- Job: roof of a delivery robot's lower bay and floor of the open slot through which its lidar looks. Weight here helps stability. 300 a year.
- Datum: robot's axis, +y forward.
- Supports below, tapped M5: columns at (±102, -162) and (±137, 137); posts at (±112, -66), two screws each, ±8 in y.
- Above: four posts with M16 spigots, nuts below, at (±118, -101) and (±128, 98).
- Lidar: body 46 mm square at (0, 154), standing up through the plate. Its stand hangs below on M4 at (±40, 139) and (±40, 169).
- Also hung below: buffers, M6, at (±148, 50), about 500 N up each on a sill (estimate); circuit board, M3 on 86 × 70 at (148, -10); sensor holder, M4, at (±14, -185).
- The cover round it leaves a 214.6 mm radius.
- Hands can reach the top; nothing may stand up into the lidar's view.

Since weight is welcome here, I use steel: a 6 mm S235 disc, laser cut, with its holes tapped and countersunk in a jig.

The buffers load it hardest. Each pushes up between a front column and a supporting post about 203 mm apart, 87 mm from the column. That is 500 × 87 × 116 / 203 = 25 N m. A strip 100 mm wide sees 41 MPa.

The radius is 214 mm, 0.6 short of the cover. A 48 mm square opening gives the lidar's body 1 mm all round. The post holes are 16.5 mm for the M16 spigots. Everything that hangs below screws into threads in the plate, and the eight support screws are countersunk from above, so the lidar looks across a flat floor. The top edges and the mouths of the other holes are broken by 0.4 mm for the hands that clean the slot.

CAD program (build123d, mm):

```python
"""Lidar plate."""

from build123d import *

LIDAR_PLATE_R = 214
CLEAR = {3: 3.4, 4: 4.5, 5: 5.5, 6: 6.6}
SINK = {4: 8.96, 5: 11.2}  # ISO 10642 heads
PLATE = 6
EDGE_BREAK = 0.4  # on the face of each large plate that lies open to the hand
LOWER_SPACER_AT = [(102, -162), (137, 137)]
POSTS = [(118, -101), (-118, -101), (128, 98), (-128, 98)]
SPIGOT_HOLE = 16.5
SIDES = {"right": 1, "left": -1}
PIVOT_Y = -66
ROCKER_T = 10
PIVOT_X = 112
PIVOT_SCREWS = 16
SPRING_Y = 50
DRIVE_SPRING_X = 148
RETURN_SPRING_X = 140
CARRIER_X = 142
CARRIER = (28, 38)
LEVER_L = 24
LEVER_T = 3
LEVER_PLAY = 0.2
AXLE_END_X = CARRIER_X - CARRIER[0] / 2 - 2
LEVER_X = AXLE_END_X - LEVER_PLAY - LEVER_T / 2
PLUG_SCREWS = (12, 100)
CHANNEL_X = 92
CLIP_Y = -100
CLIP_TAB = 9
CONTROL_HOLES = (86, 70)
CONTROL_AT = (148, -10)
LIDAR_Y = 154
LIDAR_BODY = (46, 46, 22)
STAND_SCREWS = (80, 30)
HOLDER_SCREWS = (14, -185)
BRACKET_SCREWS = (18, 138)


def grid(w, h, x=0, y=0):
    """The four corners of a hole pattern about (x, y)."""
    return [(x + i * w / 2, y + j * h / 2) for j in (-1, 1) for i in (1, -1)]


def both_sides(*points):
    """Each point on the right, and its twin on the left."""
    return [(s * x, y) for x, y in points for s in SIDES.values()]


LOWER_SPACERS = both_sides(*LOWER_SPACER_AT)
PIVOTS = both_sides((PIVOT_X, PIVOT_Y))
PIVOT_HOLES = [(x, y + s * PIVOT_SCREWS / 2) for x, y in PIVOTS for s in (-1, 1)]
DRIVE_SPRINGS, RETURN_SPRINGS, ADJUSTERS = (both_sides(p) for p in ((DRIVE_SPRING_X, SPRING_Y), (RETURN_SPRING_X, SPRING_Y), (LEVER_X, LEVER_L)))
HOLDER_HOLES, BRACKET_HOLES, PLUG_HOLES, CLIP_HOLES = (both_sides(p) for p in (HOLDER_SCREWS, BRACKET_SCREWS, PLUG_SCREWS, (CHANNEL_X - CLIP_TAB, CLIP_Y)))
CONTROL_FEET = grid(*CONTROL_HOLES, *CONTROL_AT)
BASE_SINKS = {5: LOWER_SPACERS + PIVOT_HOLES}
STAND_HOLES = grid(*STAND_SCREWS, 0, LIDAR_Y)
LIDAR_PLATE_TAPS, LIDAR_PLATE_SINKS = {3: CONTROL_FEET, 4: STAND_HOLES + HOLDER_HOLES, 6: DRIVE_SPRINGS}, BASE_SINKS


def broken(part, below=False):
    """Breaks all edges of a plate's top, or of its underside."""
    with BuildPart() as plate:
        add(part)
        chamfer(plate.faces().sort_by(Axis.Z)[0 if below else -1].edges(), EDGE_BREAK)
    return plate.part


def drilled(part, z, taps=None, sinks=None, plain=None, below=False):
    """Tapped, plain and countersunk holes through a plate, from its face at z."""
    with BuildPart() as plate:
        add(part)
        for d, points in [*(taps or {}).items(), *[(CLEAR[size], points) for size, points in (plain or {}).items()]]:
            with Locations(*[(*p, z) for p in points]):
                Hole(d / 2, ROCKER_T + 1)
        for size, points in (sinks or {}).items():
            with Locations(*[Location((*p, z), (180 * below, 0, 0)) for p in points]):
                CounterSinkHole(CLEAR[size] / 2, SINK[size] / 2, counter_sink_angle=90)
    return plate.part


def lidar_plate_blank():
    with BuildSketch() as blank:
        Circle(LIDAR_PLATE_R)
        with Locations(*POSTS):
            Circle(SPIGOT_HOLE / 2, mode=Mode.SUBTRACT)
        with Locations((0, LIDAR_Y)):
            RectangleRounded(LIDAR_BODY[0] + 2, LIDAR_BODY[1] + 2, 6, mode=Mode.SUBTRACT)
    return blank.sketch


with BuildPart() as plate:
    extrude(lidar_plate_blank(), PLATE, dir=(0, 0, 1))

result = drilled(broken(drilled(plate.part, PLATE, LIDAR_PLATE_TAPS)), PLATE, sinks=LIDAR_PLATE_SINKS)
```
